A robot's computer sits on its deck and needs a housing, which also carries the arm's controller on top.

Datum: the deck, at the middle of the housing; x across, y along, z up, in mm.

- Computer: 80 × 90 × 46 high, centred at y = −10, giving off 15 W without a fan.
- End panels: 97 wide, 74 high, top corners rounded to 6.5, their inner faces at y = ±143.
- Controller: 1.1 kg, on top at z = 74, with M4 threads at x = ±25, y = −115 and 25.
- Router on the +x side: M3 threads at y = −115 and −45, z = 38. Its sockets face the housing at z = 56, from y = −106 to −57.
- Cables rise from the deck to the controller at (0, 95), through a grommet that needs a 36 hole.
- Fixing: M4 screws into twelve steel tabs, 4 thick, that are welded to the inside of the side walls: four on the deck at x = ±40, y = ±110, and four behind each end panel at x = ±40, z = 15 and 56.

Students lean on it. 150 a year.

The end panels give the cross-section, so the cover is one sheet bent into an upside-down U, open at the bottom and at both ends. It is laser-cut from 1.5 mm DC01 steel and bent twice with a 5 mm inner radius, which makes the 6.5 mm outside that the panels have.

It is 97 mm wide, 74 mm high and 286 mm long. Inside, 94 mm leave 7 mm on each side of the computer.

All openings are cut in the flat. The roof has four 4.5 mm holes for the controller and the 36 mm hole for the cables. The +x wall has two 3.4 mm holes for the router and a 64 × 15 mm opening behind its sockets, so that its leads go straight inside. The other wall has a 136 × 46 mm window beside the computer, which lets its warm air out.

The bend sets the upper edge of the router's opening. An opening 18 mm high, centred on the sockets, would reach z = 65, which is 2.5 mm from where the bend starts, at z = 67.5, and bending would pull it out of shape. It needs three sheet thicknesses, 4.5 mm. So the edge lies 3 mm lower, at z = 62, which leaves 5.5 mm. The drawing still lacks the twelve welded tabs.

Steel instead of aluminium keeps the unsupported roof stiffer at this thickness.

CAD program (CadQuery, mm):

```python
"""Case cover."""

import cadquery as cq

CLEAR = {2: 2.4, 2.5: 2.9, 3: 3.4, 4: 4.5, 5: 5.5, 6: 6.6, 8: 9}
SKIN_T = 1.5
TRUNK = (160, 95)
TRUNK_D = 36
CASE_X = 160
CASE_W = 97
CASE_L = 286
CASE_H = 74
CASE_BEND = 5
CASE_WINDOW = (136, 46)
CASE_WINDOW_Z = 38
CASE_WAY, CASE_WAY_SIZE = (-80, 54.5), (64, 15)  # for the router's leads; its upper edge keeps clear of the bend
CONTROLLER_AT = (145, -45)
CONTROLLER_HOLES = [(x, y) for x in (-10, 40) for y in (-70, 70)]
ROUTER_Y = -80
ROUTER_Z = 38
ROUTER_HOLES = 70

CONTROLLER_SPOTS = [(CONTROLLER_AT[0] - CASE_X + x, CONTROLLER_AT[1] + y) for x, y in CONTROLLER_HOLES]
ROUTER_SPOTS = [(ROUTER_Y + side * ROUTER_HOLES / 2, ROUTER_Z) for side in (-1, 1)]


def make_case_cover():
    cover = (
        cq.Workplane("XY")
        .box(CASE_W, CASE_L, CASE_H, centered=(True, True, False))
        .edges("|Y and >Z")
        .fillet(CASE_BEND + SKIN_T)
        .faces("<Z or <Y or >Y")
        .shell(-SKIN_T)
    )
    window = (
        cq.Workplane("YZ", origin=(0, 0, CASE_WINDOW_Z))
        .placeSketch(cq.Sketch().rect(*CASE_WINDOW).vertices().fillet(4))
        .extrude(-CASE_W)
    )
    way = (
        cq.Workplane("YZ", origin=(0, *CASE_WAY))
        .placeSketch(cq.Sketch().rect(*CASE_WAY_SIZE).vertices().fillet(3))
        .extrude(CASE_W)
    )
    top = cq.Workplane("XY", origin=(0, 0, CASE_H - SKIN_T))
    controller_holes = top.pushPoints(CONTROLLER_SPOTS).circle(CLEAR[4] / 2).extrude(SKIN_T)
    trunk_hole = top.center(TRUNK[0] - CASE_X, TRUNK[1]).circle(TRUNK_D / 2).extrude(SKIN_T)
    router_holes = cq.Workplane("YZ").pushPoints(ROUTER_SPOTS).circle(CLEAR[3] / 2).extrude(CASE_W)
    return cover.cut(window).cut(way).cut(controller_holes).cut(trunk_hole).cut(router_holes)


result = make_case_cover()
```
